A finger on the rear edge of a laptop cooling pad sets the fan speed with this part, and clicks the fans off at the end of its travel.

It sits on the spindle of a potentiometer that turns 270°. Datum is the spindle's collar, 8 mm across. Above it the spindle stands 1.5 mm high, 4.0 mm in diameter with two flats 2.8 mm apart, and has an M2 thread in its end. The axis is upright and lies 9.1 mm inside the outer face of the pad's rear wall. The wall is 2 mm thick and has a window there, 20 mm wide and 4 mm high, centred 1.5 mm above the collar. The user can't see the part while turning it. 100,000 a year.

The wheel is 22 mm across, so it stands out of the wall by 11 - 9.1 = 1.9 mm: enough for a fingertip, little enough not to catch in a bag. Its full 270° is about 52 mm of travel at the edge, which makes the speed easy to set.

It is 3 mm thick and has 0.5 mm of air above and below in the window. Forty shallow flutes give grip by feel.

The bore follows the spindle's flats with 0.1 mm of play, so the flats carry the torque. The web round it is 1.7 mm thick, 0.2 mm more than the spindle is high, so a screw in the spindle's end clamps the wheel and not the spindle. The upper face is hollowed out down to that web, which leaves a rim 2 mm wide and seats the screw's head low.

ABS, injection moulded and parted at the top face, needs no slides.

The model, in CadQuery:

```python
"""Thumbwheel."""

import cadquery as cq

WALL = 2
DRAFT = 1
PLAY = 0.2
WHEEL = 22
WHEEL_T = 3
WHEEL_WEB = 1.7
WHEEL_FLUTES = 40
FLUTE = 1.1
STUB = 4
STUB_FLATS = 2.8


def stub_section(play):
    return (
        cq.Sketch()
        .circle((STUB + play) / 2)
        .rect(STUB_FLATS + play, 2 * STUB, mode="i")
    )


flutes = (
    cq.Workplane("XY")
    .polarArray(WHEEL / 2 + PLAY, 180 / WHEEL_FLUTES, 360, WHEEL_FLUTES)
    .circle(FLUTE / 2)
    .extrude(WHEEL_T)
)
bore = cq.Workplane("XY").placeSketch(stub_section(PLAY / 2)).extrude(WHEEL_T)
recess = (
    cq.Workplane("XY")
    .workplane(offset=WHEEL_WEB)
    .circle(WHEEL / 2 - WALL)
    .extrude(WHEEL_T, taper=-3 * DRAFT)
)

wheel = (
    cq.Workplane("XY")
    .circle(WHEEL / 2)
    .extrude(WHEEL_T)
    .cut(flutes)
    .cut(bore)
    .cut(recess)
)

result = wheel
```
